Behind the taut foil of a 10 Torr vacuum gauge, this part encloses a sealed vacuum and seats the electrode stack. Measured from the foil, which is nickel alloy 625, 0.05 mm thick, held gas-tight from 46 to 50 mm diameter and bowing 0.022 mm at full scale, it supports a spacer ring of 45.8 mm outside and 42 mm bore at 1.5 mm, lets a 40.5 mm ceramic nose reach the foil, and takes a cover 47.94 mm across and 2.5 mm thick at 10.5 mm. A spring between stack and cover pushes them apart with 560 N, gas at 310 kPa absolute can force the foil toward the ceramic, when its edge needs backing, and the whole is baked at 250 °C, then runs at 100 °C in a 53 mm bore; yearly need 3,000.

Three things meet here: foil, electrode stack and cover. Turning puts all their seats on one axis. The ring is 50 mm across and 13 mm high, in the foil's own alloy 625, so heating does not change the tension.

At the foil end the bore is 42 mm for 1.5 mm, which forms the ledge for the spacer ring and clears the ceramic nose by 0.75 mm all round. Above it the bore is 46 mm and guides the 45.8 mm stack with 0.1 mm a side.

The ledge's foil side is a 1° cone, falling away 0.035 mm from 46 to 42 mm diameter. At full scale the foil's edge slopes only 2 × 0.022 / 23 = 0.0019 rad, or 0.11°, so it moves freely. At overload it lies back on the cone, which shares its bend between two edges instead of leaving it all at one.

A 48 mm seat, 2.5 mm deep, brings the cover flush for welding. Its 1 mm wall carries 560 N / 154 mm² = 3.6 MPa. The ring is stress-relieved and its foil face lapped.

The part in build123d (millimetres):

```python
"""Reference ring."""

from math import radians, tan
from build123d import *

CAPSULE_D = 50
FREE_D = 46
LEDGE_D = 42
EDGE_CONE = 1
RING_BORE, LEDGE_H, ROOM_H = 46, 1.5, 10.5
COVER_D = 48
COVER_RIM = 2.5
RING_H = ROOM_H + COVER_RIM
UP = (Align.CENTER, Align.CENTER, Align.MIN)


def rod(d, z0, z1, mode=Mode.ADD):
    with Locations((0, 0, z0)):
        Cylinder(d / 2, z1 - z0, align=UP, mode=mode)


def bore(d, z0, z1, at=((0, 0),)):
    with Locations(*at):
        rod(d, z0, z1, Mode.SUBTRACT)


with BuildPart() as p:
    rod(CAPSULE_D, 0, RING_H)
    bore(LEDGE_D, 0, LEDGE_H)
    bore(RING_BORE, LEDGE_H, RING_H)
    bore(COVER_D, ROOM_H, RING_H)
    # at overload the foil's edge lies on this cone, which halves its stress: 630 MPa at 310 kPa
    Cone(FREE_D / 2, 0, FREE_D / 2 * tan(radians(EDGE_CONE)), align=UP, mode=Mode.SUBTRACT)

result = p.part
```
